The outer wing of a 50 kg flying wing has a main spar with a 4 mm plywood web, too thin to carry bending by itself. This part is the upper flange, bonded on the web's rear face under the skin. Four a year, for left and right wings alike.

- Length available: about 1553 mm along the spar, from the root rib to just past the sixth rib
- Upper edge: bonded to the skin, which lies about 71 mm above the chord plane at the root end, 56 in the middle and 38 at the outer end
- Six ribs cross it at an angle; they can be notched to suit
- Worst load: 180 N m at 4 g, about 300 mm from the root end, where the wing is 114 mm deep. A matching flange lies at the bottom.
- The load falls away toward the tip.

Bending puts this flange in plain compression along its length, so it is straight-grained spruce with the grain along it: light, stiff that way, and easy to bond to plywood. It runs unbroken through the rib notches, because a joint at each rib would interrupt the grain.

It is 6 mm thick. Its depth tapers from 18 mm at the root to 9 mm at the tip, following the load. At the worst place it is 16.3 mm deep, and the two flanges' middles lie 98 mm apart: 180 / 0.098 = 1840 N, over 98 mm² is 19 MPa, even with no help from web or skin. That is about half of what dry, clear spruce bears along the grain.

The upper edge bows by about 1 mm between its ends to follow the skin. Laser cutting gives that curve and the taper together, without a planing jig for four pieces a year. It leaves the edge square, while the skin rises rearward across it, by 1.6 mm at the root and 0.8 mm at the tip: thickened epoxy must fill that wedge when the skin goes on.

The part in build123d (millimetres):

```python
"""Upper spar cap, drawn flat: x runs outward along the spar, y up from the chord plane. The root end lies at x = 11.8."""

import functools
import math
from bisect import bisect
from build123d import *

HALF_SPAN = 2000
SWEEP = 47
JOINT_X = 570  # where the outer wings come off
CORNER_X = 1680  # where the trailing edge turns forward to the tip
APEX_Y, JOINT_TE, CORNER_TE = 2540, 2030, 2410  # trailing edge at the centreline, the joint and the corner
NOSE_HEIGHT, SIT = 365, 2.8  # on its wheels: height of the nose point, degrees nose up
TIP_SEAM = 1638
SEAM = 0.08  # half the glue line between two skins
BOND = 0.15  # glue line under the skins
JOINT_GAP = 0.4  # half the gap at the wing joint
NOSE_LAND, TAIL_LAND = 3, 1  # from the outline to the mould line, along the chord
STATIONS = (0, 0.005, 0.02, 0.06, 0.12, 0.2, 0.3, 0.42, 0.55, 0.7, 0.82, 0.92, 1)  # fractions of the chord
UPPER = {  # x: heights of the mould line at the stations
    0: (0, 34, 71, 124, 171, 203, 218, 215, 191, 141, 92, 44, 0),
    100: (0, 31, 64, 113, 158, 192, 209, 207, 183, 134, 83, 34, 0),
    200: (0, 26, 53, 94, 134, 168, 188, 188, 163, 112, 58, 22, 0),
    300: (0, 21, 42, 75, 107, 136, 155, 158, 137, 89, 44, 17, 0),
    430: (0, 16, 32, 57, 79, 98, 111, 114, 102, 69, 37, 14, 0),
    JOINT_X: (0, 13, 27, 48, 68, 84, 93, 94, 83, 58, 33, 14, 0),
}
LOWER = {  # x: depths at the stations
    0: (0, 18, 37, 65, 94, 125, 154, 171, 166, 130, 86, 42, 0),
    100: (0, 17, 35, 62, 91, 122, 150, 165, 159, 122, 77, 33, 0),
    200: (0, 15, 30, 54, 78, 102, 123, 135, 130, 96, 53, 21, 0),
    300: (0, 14, 28, 49, 70, 89, 104, 111, 103, 72, 40, 16, 0),
    430: (0, 13, 25, 43, 60, 75, 85, 87, 77, 53, 30, 13, 0),
    JOINT_X: (0, 13, 25, 40, 53, 63, 68, 66, 56, 39, 24, 11, 0),
}
PLY, MID_PLY, THICK_PLY, PLAY = 3, 4, 6, 0.2
ROOT_RIB_X = JOINT_X - JOINT_GAP - THICK_PLY / 2
RIBS_X = (778, 950, 1122, 1294, 1466, TIP_SEAM)
MAIN_SPAR = ((574, 800), (1800, 2066))
CAP_T = 6
CAP_DEPTH = (18, 9)
STANCE = Pos(0, 0, NOSE_HEIGHT) * Rot(-SIT, 0, 0)
Y = Vector(0, 1, 0)
Z = Vector(0, 0, 1)
BOTH = (1, -1)


def cos(degrees):
    return math.cos(math.radians(degrees))


def tan(degrees):
    return math.tan(math.radians(degrees))


def spline(knots, values):
    """The natural cubic through the values, as a function."""
    n, h = len(knots), [b - a for a, b in zip(knots, knots[1:])]
    upper, right, bend = [0] * n, [0] * n, [0] * n
    for i in range(1, n - 1):
        pivot = 2 * (h[i - 1] + h[i]) - h[i - 1] * upper[i - 1]
        upper[i] = h[i] / pivot
        right[i] = (6 * ((values[i + 1] - values[i]) / h[i] - (values[i] - values[i - 1]) / h[i - 1]) - h[i - 1] * right[i - 1]) / pivot
    for i in range(n - 2, 0, -1):
        bend[i] = right[i] - upper[i] * bend[i + 1]

    def at(t):
        i = min(max(bisect(knots, t) - 1, 0), n - 2)
        a, b = (knots[i + 1] - t) / h[i], (t - knots[i]) / h[i]
        return a * values[i] + b * values[i + 1] + ((a**3 - a) * bend[i] + (b**3 - b) * bend[i + 1]) * h[i] ** 2 / 6

    return at


def panel(x):
    return "body" if x <= JOINT_X else "wing" if x <= CORNER_X else "tip"


def leading(x):
    return x * tan(SWEEP)


def trailing(x, part=None):
    tip = leading(HALF_SPAN) + NOSE_LAND + TAIL_LAND
    (x0, y0), (x1, y1) = {"body": ((0, APEX_Y), (JOINT_X, JOINT_TE)), "wing": ((JOINT_X, JOINT_TE), (CORNER_X, CORNER_TE)), "tip": ((CORNER_X, CORNER_TE), (HALF_SPAN, tip))}[part or panel(x)]
    return y0 + (y1 - y0) * (x - x0) / (x1 - x0)


def chord(x):
    """Of the mould line."""
    return trailing(x) - leading(x) - NOSE_LAND - TAIL_LAND


CORNER_SCALE = chord(CORNER_X) / chord(JOINT_X)


@functools.cache
def ordinates(x, side):
    table = UPPER if side > 0 else LOWER
    column = [spline(list(table), [row[k] for row in table.values()])(x) for k in range(len(STATIONS))]
    return spline([math.sqrt(s) for s in STATIONS], column)


def mould_line(part, x, u, side):
    """The inside of the upper (1) or lower (-1) skin at x; u runs from 0 at the leading edge to 1 at the trailing edge."""
    front, rear = leading(x) + NOSE_LAND, trailing(x, part) - TAIL_LAND
    if part == "body":
        high = ordinates(x, side)(u)
    elif part == "wing":
        high = (1 + (CORNER_SCALE - 1) * (x - JOINT_X) / (CORNER_X - JOINT_X)) * ordinates(JOINT_X, side)(u)
    else:
        high = CORNER_SCALE * (HALF_SPAN - x) / (HALF_SPAN - CORNER_X) * ordinates(JOINT_X, side)(u)
    return front + (rear - front) * u * u, side * (high + SEAM)


def surface(part, x, u, side, out):
    """The point of the section at x that lies so far outside the mould line, square to the surface."""
    y, z = mould_line(part, x, u, side)
    if not out:
        return y, z
    ty, tz = (a - b for a, b in zip(mould_line(part, x, u + 1e-4, side), mould_line(part, x, u - 1e-4, side)))
    ny, nz = -side * tz / math.hypot(ty, tz), side * ty / math.hypot(ty, tz)
    y1, z1 = mould_line(part, x + 0.01, u, side)
    reach = out * math.hypot(1, ((y1 - y) * ny + (z1 - z) * nz) / 0.01)
    return y + reach * ny, z + reach * nz


def height(x, y, side=1, out=0.0):
    """z of a skin's inside over a point of the plan, or of a surface so far outside it."""
    x, low, high = abs(x), 0, 1
    if not out:
        front, rear = leading(x) + NOSE_LAND, trailing(x) - TAIL_LAND
        return mould_line(panel(x), x, math.sqrt(min(max((y - front) / (rear - front), 0), 1)), side)[1]
    for _ in range(22):
        u = (low + high) / 2
        at, z = surface(panel(x), x, u, side, out)
        low, high = (u, high) if at < y else (low, u)
    return z


def sided(v, side):
    """A point or direction of the left side, on either side."""
    return Vector(side * v.X, v.Y, v.Z)


def frame(origin, x, z, side=1):
    return Location(Plane(sided(Vector(origin), side), x_dir=sided(x, side), z_dir=sided(z, side)))


def point(at, x=0, y=0, z=0):
    return (at * Pos(x, y, z)).position


def way(at, v):
    return point(at, *v) - at.position


class Web:
    """The line of the plan on which a plate stands."""

    def __init__(self, origin, heading, thick):
        self.origin, self.heading, self.thick = Vector(origin), heading.normalized(), thick
        self.normal = self.heading.cross(Z)

    def edge(self, s, side):
        """The plate's upper or lower edge, a glue line inside the skin."""
        faces = [self.origin + self.heading * s + self.normal * (k * self.thick / 2) for k in BOTH]
        return side * (min(side * height(p.X, p.Y, side) for p in faces) - BOND)

    def outline(self, *stops):
        """From the first stop to the last; those between are kinks in the skin."""
        with BuildSketch(mode=Mode.PRIVATE) as web:
            with BuildLine():
                for start, end in zip(stops, stops[1:]):
                    run = [start + (end - start) * (1 - cos(180 * k / 36)) / 2 for k in range(37)]
                    for side in BOTH:
                        Spline(*[(s, self.edge(s, side)) for s in run])
                for s in (stops[0], stops[-1]):
                    Line((s, self.edge(s, 1)), (s, self.edge(s, -1)))
            make_face()
        return web.sketch

    def window(self, start, end, rim, sill=None, head=None):
        corners = [(s, self.edge(s, -1) + rim if sill is None else sill) for s in (start, end)] + [(s, self.edge(s, 1) - rim if head is None else head) for s in (end, start)]
        with BuildSketch(mode=Mode.PRIVATE) as hole:
            Polygon(*corners, align=None)
            fillet(hole.vertices(), min(16, 0.3 * min(math.dist(a, b) for a, b in zip(corners, corners[1:] + corners[:1]))))
        return hole.sketch

    def meets(self, other):
        """How far along this line the other crosses it."""
        return (other.origin - self.origin).dot(other.normal) / self.heading.dot(other.normal)

    def room(self, other, wide=None):
        """The width of a cut that lets the other plate, or a pipe so wide, pass at its angle."""
        square = abs(self.heading.dot(other.normal))
        return ((wide or other.thick) + self.thick * math.sqrt(max(1 - square**2, 0))) / square + PLAY

    def place(self, side=1):
        x = sided(self.heading, side)
        return frame(sided(self.origin, side), x, x.cross(Z))


def plate(sketch, thick):
    with BuildPart() as flat:
        extrude(sketch, amount=thick / 2, both=True)
    return flat.part


WING_ROOT = Web((2 * JOINT_X - ROOT_RIB_X, 0), Y, THICK_PLY)
RIBS = [Web((x, 0), Y, PLY if k else THICK_PLY) for k, x in enumerate(RIBS_X)]
FRONT_SPAR = Web(MAIN_SPAR[0], Vector(MAIN_SPAR[1]) - Vector(MAIN_SPAR[0]), MID_PLY)
CAP = Web(FRONT_SPAR.origin - FRONT_SPAR.normal * (MID_PLY + CAP_T) / 2, FRONT_SPAR.heading, CAP_T)
CAP_ENDS = (CAP.meets(WING_ROOT) + CAP.room(WING_ROOT) / 2, CAP.meets(RIBS[-1]) + 30)


def cap_floor(s, side):
    """The inner edge of the upper or lower spar cap."""
    return CAP.edge(s, side) - side * (CAP_DEPTH[0] + (CAP_DEPTH[1] - CAP_DEPTH[0]) * (s - CAP_ENDS[0]) / (CAP_ENDS[1] - CAP_ENDS[0]))


def heading(v):
    return [round(c, 6) for c in way(STANCE, v.normalized())]


side = 1

run = [CAP_ENDS[0] + (CAP_ENDS[1] - CAP_ENDS[0]) * k / 12 for k in range(13)]
with BuildSketch() as shape:
    with BuildLine():
        Spline(*[(s, CAP.edge(s, side)) for s in run])
        Spline(*[(s, cap_floor(s, side)) for s in run])
        for s in CAP_ENDS:
            Line((s, CAP.edge(s, side)), (s, cap_floor(s, side)))
    make_face()

result = plate(shape.sketch, CAP_T)
```
